The low frame under a box conveyor has two long steel tubes, each 40 mm wide and 60 mm high. Two cross members join them, and one of these also carries an air cylinder that lifts the conveyor's chains. Make both the same part.

Positions are from the inner face of the first long tube:
- The second tube's inner face is at 420 mm. Both tops are 270 mm above the floor.
- The cylinder's foot is 190 mm long, lies along the cross member, and is centred at 221 mm. It is 40 mm wide at its two ends, where the screws go, and 60 mm wide over the 150 mm between them.
- Two M6 screws hold it from above, 170 mm apart. Its foot must sit level with the long tubes' tops.

The cylinder pushes down with up to 1,175 N at each lift. It must come off for service without reaching underneath. The frame is welded and painted. Quantity: 60 a year.

I use the same section as its neighbours, 40 × 60 × 3 mm S235 tube, standing on its narrow side. The tops then line up by themselves, the side walls butt flat against the long tubes for welding, and the 40 mm width matches the screwed ends of the cylinder's foot, whose wider middle overhangs by 10 mm on each side. At the top and bottom walls the long tubes' rounded corners leave a groove, which the weld fills. It is sawn square to 420 mm.

As a beam resting at its ends, 1,175 N at 221 mm gives 1,175 × 221 × 199 / 420 = 123 N m. The tube's modulus is about 8,500 mm³, so the stress is about 15 MPa.

A 3 mm wall is too thin for a good M6 thread, and a loose nut inside could not be held. So two 9 mm holes are drilled in a jig at 136 and 306 mm, and countersunk for rivet nuts that lie flush under the cylinder's foot. Both members get the holes, which keeps one part and one jig.

The model, in FreeCAD:

```python
"""Infeed cross tube, along y: the first long tube's inner face is y = 120, and z = 0 is the tube's mid-height, 240 above the floor."""

import FreeCAD as App
import Part
from FreeCAD import Vector

Z = Vector(0, 0, 1)
RIVET_NUT = {5: 7, 6: 9, 8: 11, 10: 13}
NUT_HEAD = 1.5
ROLLER_PITCH = 62
ROLLER_GAP = 84
ROLLERS = 18
ROLLER_Y = [549 - ROLLER_PITCH * i - (ROLLER_GAP - ROLLER_PITCH) * ((i > 1) + (i > 4)) for i in range(ROLLERS)]
STRAND_Y = (ROLLER_Y[1] - ROLLER_GAP / 2, ROLLER_Y[4] - ROLLER_GAP / 2)
STRAND_MID = sum(STRAND_Y) / 2
TUBE = (40, 60)
TUBE_Y = 560
INFEED_Y = 100
RAM = (40, 150, 99)


def nut_seats(shape, points, way, d, wall):
    """For countersunk rivet nuts."""
    radius = RIVET_NUT[d] / 2
    head = radius + NUT_HEAD
    for p in points:
        shape = shape.cut(Part.makeCylinder(radius, wall, p, way * -1))
        # 90 degree countersink: as deep as its radius
        shape = shape.cut(Part.makeCone(head, 0, head, p, way * -1))
    return shape


def shifted(points, x=0, y=0, z=0):
    return [Vector(*p) + Vector(x, y, z) for p in points]


def either(size):
    return (-size / 2, size / 2)


def rounded_bar(w, h, length, radius):
    """A bar along y from y = 0, with its long edges rounded."""
    bar = Part.makeBox(w, length, h, Vector(-w / 2, 0, -h / 2))
    return bar.makeFillet(radius, [e for e in bar.Edges if e.BoundBox.YLength > length / 2])


def hollow(w, h, wall, length):
    """Cold-formed hollow section, EN 10219."""
    outer = rounded_bar(w, h, length, 2 * wall)
    return outer.cut(rounded_bar(w - 2 * wall, h - 2 * wall, length, wall))


RAM_SCREWS = [(0, y, 0) for y in either(RAM[1] + 20)]
start = INFEED_Y + TUBE[0] / 2

part = hollow(*TUBE, 3, TUBE_Y - TUBE[0] / 2 - start).translated(Vector(0, start, 0))
part = nut_seats(part, shifted(RAM_SCREWS, 0, STRAND_MID, TUBE[1] / 2), Z, 6, 3)

result = part
Part.show(result)
```
